- Upright at the end of a camera buggy's axle. It holds the tops of both wheel dampers and the outer ends of the arm hinges.
- Datum: axle centre; x across, z up, in mm.
- It stands on the flat front of the axle case, which has M4 threads at (±13, ±21).
- Four hinge bolts with 5.96 shoulders pass at (±45, -23) and (±45, 43), into threads in a plate 70 behind the case's front.
- Damper bolts with 4.96 shoulders sit at (±114, 85). The dampers hang 15 behind the upright's rear face and run down to (±165, -23).
- Two brace rods with M4 threads meet the rear face at (±52, 59).
- Two bumper posts meet the front face, with M4 threads at (±45, 3) and (±45, 15).
- Each damper pushes up to 500 N on landing.
- Wet grass and grit; 80 a year.

The dampers push far out and 15 mm behind the piece, so each arm is bent and twisted at once. I mill it from 10 mm 6061 plate, about 250 wide and 127 high, with two arms rising to the damper bolts. Pockets 7.5 deep from the rear leave a 2.5 skin inside full-depth rims about 4 wide, which keeps metal at the edges where bending needs it. The brace holes lie at the roots of the arms and stop the upright from rocking.

The damper holes are reamed to 5. The hinge holes are reamed to 6.05, 0.09 over the bolts, because all four bolts must find threads in another piece 70 mm away. The case screws are countersunk and lie flush. A window of 62 by 25 takes weight from the middle, between the upper and lower case screws. The edges are chamfered by 1, and the piece is tumbled and anodised against wet grass.

CAD program (CadQuery, mm):

```python
"""Tower."""

import cadquery as cq

LOW_IN = (45, -23)
UP_IN = (45, 43)
DAMPER_TOP = (114, 85)
CASE_FRONT = -36
PLATE_T = 10
TOWER_FACE = CASE_FRONT - PLATE_T
CASE_SCREWS = [(x, z) for x in (-13, 13) for z in (-21, 21)]
BUMPER_Z = 9
POST_X, POST_SCREWS = 45, (BUMPER_Z - 6, BUMPER_Z + 6)
STAY_AT = (52, 59)
HINGE_SEAT = 6.05  # in the tower, with room for all four bolts to find their threads in the pinion plate
CLEAR = 4.5  # M4


def both(half):
    """A symmetric outline from its right half."""
    return [*half, *[(-p[0], *p[1:]) for p in half[::-1]]]


def oblong(u0, v0, u1, v1, r):
    return [(u0, v0, r), (u1, v0, r), (u1, v1, r), (u0, v1, r)]


def outline(points):
    """A sketch through (u, v, corner radius)."""
    corners = [p[:2] for p in points]
    sketch = cq.Sketch().polygon([*corners, corners[0]])
    for u, v, r in points:
        sketch = sketch.reset().vertices(cq.selectors.NearestToPointSelector((u, v, 0))).fillet(r)
    return sketch.reset()


def slab(points, start, end):
    """An (x, z) outline, solid from y = start to y = end."""
    return cq.Workplane("XZ", origin=(0, start, 0)).placeSketch(outline(points)).extrude(start - end)


part = slab(
    both([(54, -32, 8), (62, 18, 12), (80, 42, 12), (128, 84, 7), (114, 96, 7), (36, 62, 4), (36, 52, 5)]),
    TOWER_FACE,
    CASE_FRONT,
)
part = part.faces("|Y").edges().chamfer(1)

part = part.cut(slab(oblong(-31, -12, 31, 13, 6), TOWER_FACE, CASE_FRONT))
part = part.cut(slab(oblong(-31, 29, 31, 47, 4), TOWER_FACE, TOWER_FACE + 4))

pocket = slab(
    [(x, z, 3.5) for x, z in ((35, 22), (60, 22), (77, 45), (111, 75), (102, 86), (59, 67), (56, 34), (35, 34))],
    CASE_FRONT - 7.5,
    CASE_FRONT,
)
part = part.cut(pocket).cut(pocket.mirror("YZ"))

result = (
    part.copyWorkplane(cq.Workplane("XZ", origin=(0, TOWER_FACE, 0)))
    # clearance and countersink for ISO 10642 screws
    .pushPoints(CASE_SCREWS)
    .cskHole(CLEAR, 2.24 * 4, 90)
    # reamed holes, with a 0.3 lead
    .pushPoints(both([LOW_IN, UP_IN]))
    .cskHole(HINGE_SEAT, HINGE_SEAT + 0.6, 90)
    .pushPoints(both([DAMPER_TOP]))
    .cskHole(5, 5.6, 90)
    .pushPoints(both([STAY_AT, *[(POST_X, z) for z in POST_SCREWS]]))
    .hole(CLEAR)
)
```
